On a small petrol engine in a drone, this rotor carries the generator's magnets round a fixed stator at 11,500 rpm and passes up to 5.8 N m. Measured outward from the crankshaft's shoulder, the seat is 15 mm in diameter and 15 mm long, with a 5 × 5 key from 2 to 14 mm and an M12 nut beyond; toward the engine, the 99 mm steel magnet ring (260 g, 30 mm long, bonded in) starts 6 mm from the shoulder, and the windings end 3.5 mm from it. The engine's cradle passes 58.8 mm from the axis, the windings need air, and 200 are made a year.

Speed governs the rim. Even if the magnets' steel ring held nothing, 260 g at 47 mm radius would pull 2.8 kN round the rim. Over a 2 × 30 mm section that is 47 MPa, plus about 10 MPa from the rim's own mass. 7075-T6 takes this with a large reserve, so a 2 mm wall is enough. At 103 mm across, the bell clears the cradle.

It is turned from both ends, with magnet seat and crank bore cut in one chucking so that they run true to each other. A 1 mm step stops the ring at its place.

A 4 mm web joins the rim to a 28 mm hub, 16 mm long, so the nut clamps the hub and not the crankshaft's end. A plain M12 nut won't do there: its face, 16.6 mm across, bears on only 36 mm² round the 15 mm bore, and its usual pull of 38 kN would press the hub with about 1,060 MPa, twice the yield strength of 7075-T6. So the crankshaft's designer is asked for a flanged all-metal M12 lock nut, 26 mm across and 14 mm high, which bears out to about 24 mm and brings this down to about 150 MPa. It fits the hub's flat end, 27 mm across, and the 16 mm of thread beyond it. At the crankshaft's shoulder, 20 mm across, the same pull presses the hub with about 300 MPa, which 7075-T6 bears too. Six 20 mm holes in the web air the windings. The keyway is broached last.

The model, in build123d:

```python
"""Generator bell; z runs outward along the crankshaft, whose shoulder is at z = 87."""

import math
from build123d import *

GENERATOR_WEB = 87
CRANK_D = 15
GENERATOR_PROFILE = [(51.5, 47), (51.5, 89), (49.5, 91), (14, 91), (14, 102.5), (13.5, 103)]
GENERATOR_INSIDE = [(49.5, 47), (49.5, 81), (48.5, 81), (48.5, GENERATOR_WEB), (CRANK_D / 2, GENERATOR_WEB), (CRANK_D / 2, 103)]
CUT = Mode.SUBTRACT
FRONT, SIDE = Plane.XZ, Plane.YZ


def sin(angle):
    return math.sin(math.radians(angle))


def cos(angle):
    return math.cos(math.radians(angle))


def polar(radius, angle):
    return radius * cos(angle), radius * sin(angle)


def outline(points, plane=Plane.XY):
    """A face through points (u, v), or (u, v, radius) for a round corner."""
    with BuildSketch(plane) as face:
        Polygon(*[p[:2] for p in points], align=None)
        for u, v, radius in (p for p in points if len(p) > 2):
            fillet(min(face.vertices(), key=lambda c: math.hypot(c.X - u, c.Y - v)), radius)
    return face.sketch


def prism(points, start, end, plane=Plane.XY, mode=Mode.ADD):
    """An outline, extruded along its plane's normal."""
    extrude(outline(points, plane.offset(start)), end - start, dir=plane.z_dir, mode=mode)


def turn(points, plane=Plane.XY, mode=Mode.ADD):
    """A half section (radius, height), revolved about its plane's normal."""
    revolve(outline(points, Plane(plane.origin, plane.x_dir, -plane.y_dir)), Axis(plane.origin, plane.z_dir), mode=mode)


def post(d, z0, z1, places=((0, 0),), mode=Mode.ADD):
    """Upright bosses or holes."""
    with Locations(*[(x, y, (z0 + z1) / 2) for x, y in places]):
        Cylinder(d / 2, abs(z1 - z0), mode=mode)


def block(xs, ys, zs, radius=0, axis="z", mode=Mode.ADD):
    """A block between limits, with the edges along one axis rounded."""
    plane, us, vs, ws = {"z": (Plane.XY, xs, ys, zs), "x": (SIDE, ys, zs, xs), "y": (FRONT, xs, zs, (-ys[0], -ys[1]))}[axis]
    points = [(us[i], vs[j], radius)[:3 if radius else 2] for i, j in ((0, 0), (1, 0), (1, 1), (0, 1))]
    prism(points, min(ws), max(ws), plane, mode)


def about(size, middle=0):
    return middle - size / 2, middle + size / 2


GENERATOR_VENT_D, GENERATOR_VENTS, KEYWAY = 20, [polar(32, 60 * k + 30) for k in range(6)], (5, CRANK_D / 2 + 2.3)

with BuildPart() as bell:
    turn(GENERATOR_PROFILE + GENERATOR_INSIDE[::-1])
    block((0, KEYWAY[1]), about(KEYWAY[0]), (GENERATOR_WEB, 103), mode=CUT)
    post(GENERATOR_VENT_D, GENERATOR_WEB, 91, GENERATOR_VENTS, CUT)

result = bell.part
```
